This holder carries the outboard bearing of a crawler's drive hub in an 8 mm side plate and keeps sand and water at 1 MPa out of its grease. With the plate's outer face as zero and outboard positive, the plate has a 120 mm bore and six M5 threads on a 136 mm circle, the hub's turning flange ends at -12 mm and a turning wheel disc begins at +20 mm. It takes an 85 × 110 × 13 mm bearing from -2.5 to +10.5 mm with a 110 mm lip seal, 7 mm wide, on each side, under up to 1.8 kN of radial belt pull; build 40 a year.

Bearing and both seals press into bores of one size, 109.98 mm, which keeps boring and gauging simple. I turn the part from 6061-T6 tube and hard anodise it. The sizes here are finished sizes: a layer 0.05 mm thick grows half its depth outward, so I turn the seats to 110.03 mm and the outside to 119.85 mm.

The body runs from -11 to +18 mm, which leaves 1 mm to the hub's flange and 2 mm to the wheel. A rib 1.5 mm wide and 3 mm high stops the inner seal on one side and the bearing's outer ring on the other. The outer seal goes in last.

The 119.9 mm outside fits the plate's bore and carries the radial load: 1,800 / (120 × 8) = 1.9 MPa. The 6 mm flange, 148 mm across, locates it endways, takes the six screws and keeps it square: the bearing's middle lies 8 mm outboard of the plate's, so the pull tips it with 1,800 × 8 = 14,400 N mm, or 14.4 N m, which puts less than 50 N on any screw. When the seals wear, the wheel disc comes off first and the whole cartridge then draws off outboard. Its bearing is pressed on the hub's journal, and a plain flange would lie flat on the plate with nothing to pull by. So the flange has two M6 threads right through, opposite each other on the 136 mm circle and midway between screw holes, for jacking screws that push on the plate. The bearing has to move its own width, 13 mm, to leave its seat; M6 × 25 screws reach 25 - 6 = 19 mm past the flange. The rib pushes the bearing off through its balls, which can dent the races, so a new bearing goes in with the new seals.

The part in CadQuery (millimetres):

```python
"""Bearing cartridge."""

import cadquery as cq

PLATE_V = 82
PLATE_T = 8
FACE_V = PLATE_V + PLATE_T
HUB_BEARING_D = 110
HUB_BEARING_V = 87.5
CARTRIDGE_D, CARTRIDGE_PCD, CARTRIDGE_FLANGE, CARTRIDGE_V, LIP_SEAL_W = 120, 136, 6, (79, 108), 7
CLEAR = {3: 3.4, 4: 4.5, 5: 5.5, 6: 6.6, 8: 9}


def make_bearing_cartridge():
    """Holds the hub's bearing in the side plate, in grease between two lip seals. z points outboard, and the plate's outer face lies at z = 90."""
    (v0, v1), bore, r, rim, face = CARTRIDGE_V, HUB_BEARING_D / 2 - 0.01, CARTRIDGE_D / 2 - 0.05, CARTRIDGE_PCD / 2 + 6, FACE_V + CARTRIDGE_FLANGE
    rib = [(bore, HUB_BEARING_V), (bore - 3, HUB_BEARING_V), (bore - 3, v0 + LIP_SEAL_W), (bore, v0 + LIP_SEAL_W)]
    cartridge = (
        cq.Workplane("XZ")
        .polyline([(bore, v0), (r, v0), (r, FACE_V), (rim, FACE_V), (rim, face), (r, face), (r, v1), (bore, v1), *rib])
        .close()
        .revolve(360, (0, 0), (0, 1))
    )
    inner, outer = cq.selectors.RadiusNthSelector(0), cq.selectors.RadiusNthSelector(-1)
    cartridge = (
        cartridge
        .faces("<Z").edges(inner).chamfer(0.8)
        .faces("<Z").edges(outer).chamfer(1)
        .faces(">Z").edges(inner).chamfer(0.8)
        .faces(">Z").edges(outer).chamfer(0.5)
        .edges("%CIRCLE").edges(outer).chamfer(0.5)
    )
    flange = cq.Workplane("XY", origin=(0, 0, face))
    cartridge = cartridge.copyWorkplane(flange).polarArray(CARTRIDGE_PCD / 2, 0, 360, 6).hole(CLEAR[5], CARTRIDGE_FLANGE)
    cartridge = cartridge.copyWorkplane(flange).polarArray(CARTRIDGE_PCD / 2, 30, 360, 2).hole(6, CARTRIDGE_FLANGE)  # M6 threads for jacking screws
    return cartridge


result = make_bearing_cartridge()
```
